In a robot's folding arm, a 20-tooth 5GT pulley must stand still on its post while a 9 mm belt drives a 40-tooth hub from it. This keeps the hand pointing along the arm's line of reach.

Heights are measured down from the lower face of the bearing above, whose inner ring is 23.8 mm across. The post is 17.01 mm in diameter and has a 3 x 3 x 12 parallel key centred at 9 mm, standing 1.2 mm proud. The belt's middle is at 14.5 mm. A separate disc that guides the belt's lower edge lies at 19.5 mm, and a lock nut under it clamps the whole stack upward. If the hand is blocked sideways, the pulley must hold 7 N m. We build 150 a year.

Seven newton metres on a 17 mm post means 7 / 0.0085 = 820 N at the key. Over 9 mm of straight key and 1.2 mm of height that is about 76 MPa, which 7075-T6 bears well. The pulley is turned and bored from it, broached for the key, and its tooth spaces are milled.

The teeth are 10 mm wide for the 9 mm belt. Their tips measure 30.7 mm. Above them, a flange 34.2 mm across and 1.5 mm thick is turned in one piece; the lower end stays open so that the belt can slip on before its disc.

A 26 mm neck reaches up to the bearing and ends in a 23.5 mm nose, 1 mm high. The nose presses on the inner ring alone, so the lock nut's force doesn't touch the bearing's turning part. Between keyway and tooth floor 3.5 mm of metal remains.

The model, in CadQuery:

```python
"""Third pulley. z points up, and the lower face of the bearing above lies at z = -5, so a height of 14.5 mm in the brief is z = -19.5 here."""

import math
import cadquery as cq

PITCH_LINE = {3: 0.38, 5: 0.57}  # over a pulley's tips, by pitch
GT = {3: (0.25, 1.52, 0.85, 0.61, 1.14, 1.26), 5: (0.51, 2.54, 1.44, 1.03, 1.93, 1.88)}
LEAD_IN = 0.4
NEAR_DECK = 5
PULLEY_BORE = 17
PULLEY_HUB_D = 26
KEY = (3, 12)
BELT_Z = -19.5
TEETH_W = 10
FLANGE_OVER = 3.5
UPPER_FLANGE_T = 1.5
COUPLINGS = ((60, 30, 480, (76, -22), 76), (30, 30, 645, (105, -20.7), 141), (20, 40, 400, (72, -17), 38))
TEETH_Z = (BELT_Z - TEETH_W / 2, BELT_Z + TEETH_W / 2)
PULLEY_TOP = TEETH_Z[1] + UPPER_FLANGE_T


def polar(radius, angle, about=(0, 0)):
    return about[0] + radius * math.cos(math.radians(angle)), about[1] + radius * math.sin(math.radians(angle))


def heading(a, b):
    """The direction from a to b, in degrees."""
    return math.degrees(math.atan2(b[1] - a[1], b[0] - a[0]))


def pitch_r(teeth, pitch):
    return teeth * pitch / (2 * math.pi)


def tip_r(teeth, pitch):
    return pitch_r(teeth, pitch) - PITCH_LINE[pitch]


def blend(a, b, radius, side=-1):
    """The centre of the circle that touches a and b, on the right (-1) or left (1) of the line from a to b."""
    ra, rb, apart = abs(a[2] - radius), abs(b[2] - radius), math.dist(a[:2], b[:2])
    swing = math.acos((ra * ra + apart * apart - rb * rb) / (2 * ra * apart))
    return polar(ra, heading(a, b) + side * math.degrees(swing), a)


def tooth_space(teeth, pitch):
    """Points along a GT tooth space on a pulley's +x, anticlockwise: the ends and middles of its tip, flank, floor, flank and tip arcs."""
    tip, flank, floor, offset, depth, _ = GT[pitch]
    tips = tip_r(teeth, pitch)
    bottom = (tips - depth + floor, 0)
    side = (bottom[0] + math.sqrt((flank - floor) ** 2 - offset ** 2), -offset)
    corner = blend((0, 0, tips), (*side, -flank), tip, 1)
    a, b, c = heading(side, bottom), heading(side, corner), heading((0, 0), corner)
    left = [
        polar(flank, a, side),
        polar(flank, (a + b) / 2, side),
        polar(flank, b, side),
        polar(tip, (b - 180 + c) / 2, corner),
        polar(tips, c),
    ]
    return [*[(x, -y) for x, y in reversed(left)], (tips - depth, 0), *left]


def toothed(teeth, pitch, z):
    """A GT pulley's section, with a tooth space on +x."""
    step = [*tooth_space(teeth, pitch), polar(tip_r(teeth, pitch), 180 / teeth)]
    points = [
        polar(math.hypot(x, y), heading((0, 0), (x, y)) + 360 * k / teeth)
        for k in range(teeth)
        for x, y in step
    ]
    section = cq.Workplane("XY", origin=(0, 0, z)).moveTo(*points[0])
    for middle, end in zip(points[1::2], [*points[2::2], points[0]]):
        section = section.threePointArc(middle, end)
    return section.close()


teeth = COUPLINGS[2][0]
nose = 23.5

tips, (low, high), bore = 2 * tip_r(teeth, 5), TEETH_Z, PULLEY_BORE + 0.03

hub = (
    cq.Workplane("XY", origin=(0, 0, high))
    .circle((tips + FLANGE_OVER) / 2)
    .extrude(UPPER_FLANGE_T)
    .faces(">Z")
    .workplane()
    .circle(PULLEY_HUB_D / 2)
    .extrude(-NEAR_DECK - 1 - PULLEY_TOP)
    .faces(">Z")
    .edges()
    .chamfer(0.3)
    .faces(">Z")
    .workplane()
    .circle(nose / 2)
    .extrude(1)
)

part = (
    toothed(teeth, 5, low)
    .extrude(TEETH_W)
    .union(hub)
    .cut(cq.Workplane("XY", origin=(0, 0, low)).circle(bore / 2).extrude(-NEAR_DECK - low))
)
part = part.faces("<Z").edges(cq.selectors.NearestToPointSelector((0, 0, low))).chamfer(LEAD_IN)
part = part.faces(">Z").edges(cq.selectors.RadiusNthSelector(0)).chamfer(0.2)

keyway = cq.Workplane("XY", origin=(0, 0, low)).box(
    PULLEY_BORE / 2 + 1.4, KEY[0], -NEAR_DECK - low, centered=(False, True, False)
)

result = part.cut(keyway)
```
